The robot's shoulder has a reducer in each of its two side cheeks, open to the outside. Both need closing against water and dirt, with the grease kept in. One part for left and right would save us a drawing and a stock bin.

From the shoulder axis, x forward and z up, each cheek's face is round at the top with a 45 mm radius and runs straight down, 90 mm wide, to z = −86. There the cheek is screwed down onto the turret plate, which reaches farther out than the cheek's face. M3 threads are at (±39, 0) and (0, 39) in the reducer's ring, and at (±39, −60) in the cheek. The reducer's input screw turns 1.8 mm behind the face.

People brush against this area, and it passes close to seats. It also shows a 35 mm square name label, which must not peel at its edges. 200 a year.

Nothing stands proud of the cheek's face, so a flat plate closes it: 3 mm 6061-T6, laser-cut to the cheek's outline and bedded in sealant. Its back can be plain, because the input screw stays 1.8 mm clear.

Only the lower edge departs from that outline: it ends 0.5 mm above the cheek's foot, at z = −85.5. Level with the foot, it would have no gap to the turret plate, and a cover that sits even 0.1 mm low would hold the cheek off its seat. Sealant fills the gap.

The outline and all five screws are symmetrical about the upright centre line. With the label placed on that line too, the same part fits left and right.

The outer edge is rounded to 2 mm for hands and seat covers. That is about as far as it can go: the countersunk heads at 39 mm reach out to 42.4 mm, and the rounding starts at 43 mm.

The label gets a milled recess, 38 mm square and 0.5 mm deep, so its edges lie below the surface. It is centred 11 mm below the axis, between the screws.

The part in FreeCAD (millimetres):

```python
"""Cheek cover."""

import math

import FreeCAD as App
import Part
from FreeCAD import Vector

CLEARANCE = {2.5: 2.9, 3: 3.4, 4: 4.5, 5: 5.5, 6: 6.6, 8: 9, 10: 11}


def polar(r, angle):
    return (r * math.cos(math.radians(angle)), r * math.sin(math.radians(angle)))


def circle_of(count, d):
    return [polar(d / 2, 360 * k / count) for k in range(count)]


def across(*points):
    """The points and their mirror images across the second axis."""
    return [(s * u, v) for u, v in points for s in (-1, 1)]


TURRET_TOP = 220
SHOULDER_Z = 306
CHEEK_R = 45
CHEEK_OUT = 65
COVER_T = 3
COVER_GAP = 0.5  # between the cover's lower edge and the turret plate, so that the cheek alone bears on it; sealant fills it
CHEEK_FOOT = TURRET_TOP - SHOULDER_Z
CHEEK_EDGE = 2
CHEEK_PANEL = (38, 38, 3, (0, -11))
RECESS = 0.5
SPLINE_TAPS, CHEEK_TAPS = circle_of(4, 78)[:3], across((39, -60))


def square(w, h, r, at, start, end):
    """A block with rounded corners, w along x and h along z, from start to end along y."""
    block = Part.makeBox(w, end - start, h, Vector(at[0] - w / 2, start, at[1] - h / 2))
    corners = [e for e in block.Edges if e.BoundBox.YLength > (end - start) / 2]
    return block.makeFillet(r, corners)


def countersunk(m, points, face, depth):
    """Tools for countersunk holes that go down along -y from the face."""
    head, hole = 2.24 * m, CLEARANCE[m]
    sink = (head - hole) / 2
    down = Vector(0, -1, 0)
    tools = []
    for x, z in points:
        cone = Part.makeCone(head / 2, hole / 2, sink, Vector(x, face, z), down)
        shank = Part.makeCylinder(hole / 2, depth - sink, Vector(x, face - sink, z), down)
        tools.append(cone.fuse(shank))
    return tools


def cheek_outline(y, foot=CHEEK_FOOT):
    r = CHEEK_R
    arc = Part.Arc(Vector(r, y, 0), Vector(0, y, r), Vector(-r, y, 0)).toShape()
    sides = Part.makePolygon([Vector(-r, y, 0), Vector(-r, y, foot), Vector(r, y, foot), Vector(r, y, 0)])
    return Part.Face(Part.Wire([arc] + sides.Edges))


face = CHEEK_OUT + COVER_T
cover = cheek_outline(CHEEK_OUT, CHEEK_FOOT + COVER_GAP).extrude(Vector(0, COVER_T, 0))
cover = cover.makeFillet(CHEEK_EDGE, [e for e in cover.Edges if e.CenterOfMass.y > face - 0.01])
cover = cover.cut(square(*CHEEK_PANEL, face - RECESS, face))
cover = cover.cut(countersunk(3, SPLINE_TAPS + CHEEK_TAPS, face, COVER_T))

result = cover
Part.show(result)
```
